This housing forms the right flank, seen from behind, of a small robot's shoulder. It carries the gearbox and motor that drive the elbow. Datum: its joint face with the turret. Positions are (behind, above) the shoulder axis, in mm.

- Turret: M6 threads at (133, −141), (158, −86), (158, −29), (125, −27), (242, −114), (242, −66). The neighbouring arm's bearing sets the housing's position at assembly.
- Gearbox, from the joint side: flange 122, seated 13 outward; pilot 100; twelve M4 on 114.
- Motor: 60 square, axis (115, −84), passing inward. Its plate, 62 × 92 high, also lies 13 outward: four M5 on 38 × 77.
- Belt drive: reaches 43 outward, under a flat cover with six M4 screws: (−44, 35), (90, 28), (240, −37), (240, −140), (110, −143), (27, −80).
- M10 lifting eyes, collar 25: (231, −2.5), 26 outward; (73, 40), 14 outward.
- Zeroing key, 6 wide, 4 deep in the joint face, from 57 above the axis upward.

Loads: 320 N m peak, 4.9 kN across the axis. Room: 70 outward. 100 a year.

The shape is an open tray with heavy seats in it, and a hundred a year suits a sand casting in A356. It is cast lying on the joint face, with 1° of draft, then milled from both sides and above. The walls and bosses inside have the draft too, as straight ones would tear the sand when the pattern is drawn; it thickens the walls by 0.9 mm at the web. Bosses less than 5 mm from a wall are joined to it, because sand wouldn't stand in so narrow a gap. Three gaps of 3 to 5 mm between bosses and the motor's pad are still open, 8 mm deep; the foundry may fill them level with the pad.

The web on the turret side is 5 mm, and the walls grow from 4.5 at the rim to 6.3 at the web. The depth is 56 mm, which leaves 13 over the belt drive. The gearbox needs more metal: a ledge 11 thick behind its seat, with the 100 bore and the twelve threads through it. The motor's pad is 13 thick, so its outer face and the gearbox's seat share one plane and the belt runs true. A 66 mm window lets the motor through.

The bolt holes are 6.6, in bosses 13 mm high. There are no dowels: that play of 0.3 mm each way lets the arm's bearing centre the housing before the bolts are tightened. The lifting threads stand in solid pads. The front eye, at (73, 40), needs more than its 26 mm pocket: its 45 mm ring would strike the sloping rim and stop about 4 mm short of its seat. So a recess 48 mm across is milled from above down to 3 mm over that seat, which the ring clears by over 1 mm. The pad beneath is 58 mm wide, since one of 30 would let the recess break through into the tray; it leaves 5 mm of wall between the recess and the tray. Toward the turret the recess runs out through the joint face, above the turret's top.

The model, in CadQuery:

```python
"""Far cheek: the housing on the robot's -x side. The near cheek, on the +x side, shares its functions.

The origin is under the robot's foot, on the turret's turning axis; +y is behind and +z up.
The joint face lies at x = -82, outward is -x, and the shoulder axis runs along x at y = -215, z = 372.
"""

import math
import cadquery as cq

SHOULDER_Y, SHOULDER_Z = -215, 372
WALL, DRAFT = 5, 1  # cast walls and their draft
LEAD_IN = 0.5
THREAD_PITCH = {3: 0.5, 4: 0.7, 5: 0.8, 6: 1, 8: 1.25, 10: 1.5, 12: 1.75}
CLEAR = {3: 3.4, 4: 4.5, 5: 5.5, 6: 6.6, 10: 11}
LARGE_PLATE = (62, 92, 6, 5)
LARGE_PLATE_SCREWS = (38, 77)
MOTOR_WINDOW = 66
BELT_5M = (5, 15, 0.57, 1, 1.5, 2)
MAIN_TEETH = (54, 18)
CRANK_BELT = 94
CRANK_BELT_SLOPE = 36
REDUCER_D = 122
REDUCER_PCD = 114
REDUCER_SCREWS = 12
REDUCER_PILOT = (100, -12)
LEDGE_D, LEDGE = 134, 11
SEAT_H = 13
TURRET_X = 82
CHEEK_X, HUB_R, REDUCER_X = 138, 65, 95
CHEEK_CORNERS = [(SHOULDER_Y, SHOULDER_Z, HUB_R), (-113, 229, 14), (28, 229, 14), (28, 347, 14)]
CHEEK_BOSS_D = 16
CHEEK_COVER_SCREWS = [(-259, 407), (-125, 400), (25, 335), (25, 232), (-105, 229), (-188, 292)]
CHEEK_BOLTS = [(-82, 231), (-57, 286), (-57, 343), (-90, 345), (27, 258), (27, 306)]
COVER_TIES = [(34, 335, 18, 14), (34, 223, 18, 18), (-105, 221, 14, 16), (-195, 285, 14, 14)]  # from a boss to the wall beside it: y and z of the middle, size along y and z
BOLT_TIES = [(35, 258, 16, 12), (35, 306, 16, 12), (-82, 222, 12, 18)]
EYE_X, EYE_Y, EYE_Z, EYE_PAD, EYE_SEAT, EYE_THREAD = 108, 16, 372, 28, 2.5, 19.5
FRONT_EYE, FRONT_EYE_PAD = (96, -142, 412), (58, 28)  # thread for a transport eye ahead of the centre of mass; its pad
RING_ROOM = (48, 3)  # recess for that eye's ring: diameter, height over the seat
EYE = (45, 25, 25, 17)  # DIN 580 M10: ring, its bore, collar, thread length
ZERO_NOTCH = (16, 6, 4)
TAPER = math.tan(math.radians(DRAFT))


def polar(radius, angle):
    return radius * math.cos(math.radians(angle)), radius * math.sin(math.radians(angle))


def pitch_radius(belt, teeth):
    return teeth * belt[0] / (2 * math.pi)


def centres(belt, teeth, loop):
    """The distance at which a belt of so many teeth is taut."""
    r1, r2 = (pitch_radius(belt, n) for n in teeth)
    distance = loop * belt[0] / 2
    for _ in range(20):
        a = math.asin((r1 - r2) / distance)
        distance = (loop * belt[0] - r1 * (math.pi + 2 * a) - r2 * (math.pi - 2 * a)) / (2 * math.cos(a))
    return distance


MOTOR_DY, MOTOR_DZ = polar(centres(BELT_5M, MAIN_TEETH, CRANK_BELT), -CRANK_BELT_SLOPE)
MOTOR_Y, MOTOR_Z = SHOULDER_Y + MOTOR_DY, SHOULDER_Z + MOTOR_DZ


def on_circle(circle, angle):
    x, y, r = circle
    dx, dy = polar(r, angle)
    return x + dx, y + dy


def outline(circles, inset=0):
    """The convex outline round circles (x, y, radius), taken anticlockwise."""
    circles = [(x, y, r - inset) for x, y, r in circles]
    normals = []
    for (xa, ya, ra), (xb, yb, rb) in zip(circles, circles[1:] + circles[:1]):
        slope = math.atan2(yb - ya, xb - xa)
        normals.append(math.degrees(slope - math.acos((ra - rb) / math.hypot(xb - xa, yb - ya))))
    sketch = cq.Sketch()
    for k, circle in enumerate(circles):
        following = circles[(k + 1) % len(circles)]
        middle = normals[k - 1] + (normals[k] - normals[k - 1]) % 360 / 2
        end = on_circle(circle, normals[k])
        sketch = sketch.arc(on_circle(circle, normals[k - 1]), on_circle(circle, middle), end)
        sketch = sketch.segment(end, on_circle(following, normals[k]))
    return sketch.assemble()


def rounded(length, width, radius):
    return cq.Sketch().rect(length, width).vertices().fillet(radius)


def across(x, y=0, z=0):
    """A workplane across the x axis, with y and z as its own axes."""
    return cq.Workplane("YZ", origin=(x, y, z))


def hole(places, diameter, depth):
    return places.circle(diameter / 2).extrude(-depth)


def tapped(places, thread, depth):
    """A blind thread, drilled three pitches deeper."""
    pitch = THREAD_PITCH[thread]
    return hole(places, thread, depth).union(hole(places, thread - pitch, depth + 3 * pitch))


def pad(y, z, length, width, height):
    """A drafted pad on the joint face, of that length and width at its foot."""
    inset = TAPER * height
    top = rounded(length - 2 * inset, width - 2 * inset, 4 - inset)
    return (
        across(-TURRET_X, y, z)
        .placeSketch(rounded(length, width, 4), top.moved(cq.Location((0, 0, -height))))
        .loft(ruled=True)
    )


def drafted_boss(y, z, diameter, height):
    """A boss that the room leaves standing, of that diameter at its top."""
    return cq.Solid.makeCone(
        diameter / 2 + TAPER * height, diameter / 2, height, cq.Vector(-TURRET_X, y, z), cq.Vector(-1, 0, 0)
    )


def drafted_pad(y, z, length, width, height):
    """A pad that the room leaves standing, of that length and width at its top."""
    spread = 2 * TAPER * height
    return pad(y, z, length + spread, width + spread, height)


def cheek_skin():
    height = CHEEK_X - TURRET_X
    top = outline(CHEEK_CORNERS, TAPER * height).moved(cq.Location((0, 0, -height)))
    return (
        across(-TURRET_X)
        .placeSketch(outline(CHEEK_CORNERS), top)
        .loft(ruled=True)
        .faces("<X")
        .edges()
        .fillet(2)
        .union(pad(EYE_Y, EYE_Z - 12, EYE_PAD + 6, 24, EYE_X + EYE_PAD / 2 + 2 - TURRET_X))
    )


def cheek_room():
    depth = CHEEK_X - TURRET_X - WALL
    floor = outline(CHEEK_CORNERS, WALL + 0.5 + TAPER * depth).moved(cq.Location((0, 0, depth)))
    room = (
        across(-CHEEK_X)
        .placeSketch(outline(CHEEK_CORNERS, WALL + 0.5), floor)  # it narrows toward the web
        .loft(ruled=True)
        .faces(">X")
        .edges()
        .fillet(3)
    )
    for ties, height in ((COVER_TIES, CHEEK_X - TURRET_X), (BOLT_TIES, SEAT_H)):
        for y, z, length, width in ties:
            room = room.cut(drafted_pad(y, z, length, width, height))
    room = room.cut(drafted_boss(SHOULDER_Y, SHOULDER_Z, LEDGE_D, REDUCER_X + LEDGE - TURRET_X))
    for points, diameter, height in (
        (CHEEK_COVER_SCREWS[:1], CHEEK_BOSS_D - 5, CHEEK_X - TURRET_X),
        (CHEEK_COVER_SCREWS[1:], CHEEK_BOSS_D, CHEEK_X - TURRET_X),
        (CHEEK_BOLTS, CHEEK_BOSS_D - 2, SEAT_H),
    ):
        for y, z in points:
            room = room.cut(drafted_boss(y, z, diameter, height))
    room = room.cut(drafted_pad(EYE_Y + 6, EYE_Z - (EYE_THREAD + 12) / 2, 32, EYE_THREAD + 12, EYE_X + 10 - TURRET_X))
    (x, y, z), (width, depth) = FRONT_EYE, FRONT_EYE_PAD
    for reach, under in ((REDUCER_X + LEDGE, depth), (x + width / 2, WALL)):  # round the thread, and under its seat and the ring's recess
        room = room.cut(drafted_pad(y, z + (HUB_R - under) / 2, width, HUB_R + under, reach - TURRET_X))
    return room.cut(drafted_pad(MOTOR_Y, MOTOR_Z, LARGE_PLATE[0] + 12, LARGE_PLATE[1], SEAT_H))


part = cheek_skin().cut(cheek_room())

# Room for the flange, the pilot bore and the threads in the ledge.
reducer = across(-REDUCER_X, SHOULDER_Y, SHOULDER_Z)
lead_in = cq.Solid.makeCone(
    REDUCER_PILOT[0] / 2 + LEAD_IN,
    REDUCER_PILOT[0] / 2,
    LEAD_IN,
    cq.Vector(-REDUCER_X, SHOULDER_Y, SHOULDER_Z),
    cq.Vector(-1, 0, 0),
)
part = (
    part.cut(hole(across(-TURRET_X, SHOULDER_Y, SHOULDER_Z), REDUCER_D + 1, SEAT_H))
    .cut(hole(reducer, REDUCER_PILOT[0], LEDGE))
    .cut(lead_in)
    .cut(hole(reducer.polarArray(REDUCER_PCD / 2, 180 / REDUCER_SCREWS, 360, REDUCER_SCREWS), 4, LEDGE))
)

# Where the motor passes through the cheek and the turret.
motor = across(-TURRET_X, MOTOR_Y, MOTOR_Z)
part = part.cut(motor.placeSketch(rounded(MOTOR_WINDOW, MOTOR_WINDOW, 6)).extrude(-SEAT_H))
part = part.cut(hole(motor.rect(*LARGE_PLATE_SCREWS, forConstruction=True).vertices(), 5, SEAT_H))

part = part.cut(hole(across(-TURRET_X).pushPoints(CHEEK_BOLTS), CLEAR[6], SEAT_H))
cover_face = cq.Workplane("ZY", origin=(-CHEEK_X, 0, 0))
part = part.cut(tapped(cover_face.pushPoints([(z, y) for y, z in CHEEK_COVER_SCREWS]), 4, 9))

# The zero notch runs out through the rim.
length, width, depth = ZERO_NOTCH
part = part.cut(
    across(-TURRET_X, SHOULDER_Y, SHOULDER_Z + HUB_R - 8 + length / 2)
    .placeSketch(rounded(width, length, 0.42 * width))
    .extrude(-depth)
)

# Hung from all four threads, the folded robot lands level on its foot.
eye_seats = [(-EYE_X, EYE_Y, EYE_Z - EYE_SEAT), (-FRONT_EYE[0], *FRONT_EYE[1:])]
for place in eye_seats:
    eye_seat = cq.Workplane("XY", origin=place)
    part = part.cut(tapped(eye_seat, 10, EYE_THREAD))
    part = part.cut(eye_seat.circle((EYE[2] + 1) / 2).extrude(12))
x, y, z = eye_seats[1]
part = part.cut(cq.Workplane("XY", origin=(x, y, z + RING_ROOM[1])).circle(RING_ROOM[0] / 2).extrude(12))  # the front eye's ring turns in it

result = part
```
